A plug-in connector has to shift sideways to find its mate, yet stay on its wall when it is pulled apart. Two of these hold it, one through each ear.

From the wall's outer face: the ear is 6 mm thick and lies on the wall. It has a slot 6.6 mm wide, open at one end. The wall is 1 mm thick with a 3.2 mm hole, and behind it goes an M3 lock nut 4 mm high.

The ear must move at least 1.1 mm each way. It must be stopped before 1.5 mm, where the connector's body would strike the wall. Tightening the nut must never clamp the ear. Unplugging can load each piece with 30 N along its axis. It is held with a flat screwdriver from the front. Indoors, 6,000 a year.

The shoulder sets both the float and the clearance. At 4 mm diameter it lets the ear move (6.6 - 4) / 2 = 1.3 mm each way, inside the 1.5 mm limit. At 6.4 mm long it stands on the wall and leaves the ear 0.4 mm free, however hard the nut is tightened.

The head is 8.5 mm across, so it overlaps the slot by 0.95 mm on both sides when centred. When the ear has moved fully over, one side is bare and the other overlaps by 2.25 mm. The slot for the driver is 1.2 mm wide and deep.

The M3 shank is 6.5 mm long: 1 mm of wall, 4 mm of nut and 1.5 mm to spare. A 2.3 mm relief under the shoulder lets it seat squarely, and 30 N there is only 7 MPa.

It is cold-headed from C10C steel with a rolled thread, then zinc plated.

CAD program (FreeCAD, mm):

```python
"""Shoulder screw."""

import FreeCAD as App
import Part
from FreeCAD import Vector

M3 = 3
FORK_T = 6
SHOULDER_D, SHOULDER_L, SHOULDER_THREAD = 4, FORK_T + 0.4, 6.5
NECK_D, NECK_L = 2.3, 0.8  # thread relief
SHOULDER_HEAD, SHOULDER_HEAD_H, DRIVE_W, DRIVE_DEEP = 8.5, 2.4, 1.2, 1.2


def turned(profile):
    points = [Vector(x, 0, z) for x, z in profile]
    face = Part.Face(Part.makePolygon(points + points[:1]))
    return face.revolve(Vector(0, 0, 0), Vector(0, 0, 1), 360)


def shoulder_profile(shank=M3):
    """The shoulder's end lies on z = 0."""
    r, rim, top = SHOULDER_D / 2, SHOULDER_HEAD / 2, SHOULDER_L + SHOULDER_HEAD_H
    return [(0, -SHOULDER_THREAD), (shank / 2, -SHOULDER_THREAD), (shank / 2, 0), (r, 0), (r, SHOULDER_L), (rim, SHOULDER_L),
            (rim, top - 0.4), (rim - 0.4, top), (0, top)]


neck = turned([(NECK_D / 2, 0), (NECK_D / 2, -NECK_L), (M3, -NECK_L), (M3, 0)])
drive = Part.makeBox(
    2 * SHOULDER_HEAD, DRIVE_W, 2 * DRIVE_DEEP,
    Vector(-SHOULDER_HEAD, -DRIVE_W / 2, SHOULDER_L + SHOULDER_HEAD_H - DRIVE_DEEP),
)
screw = turned(shoulder_profile()).cut(neck).cut(drive).removeSplitter()

result = screw
Part.show(result)
```
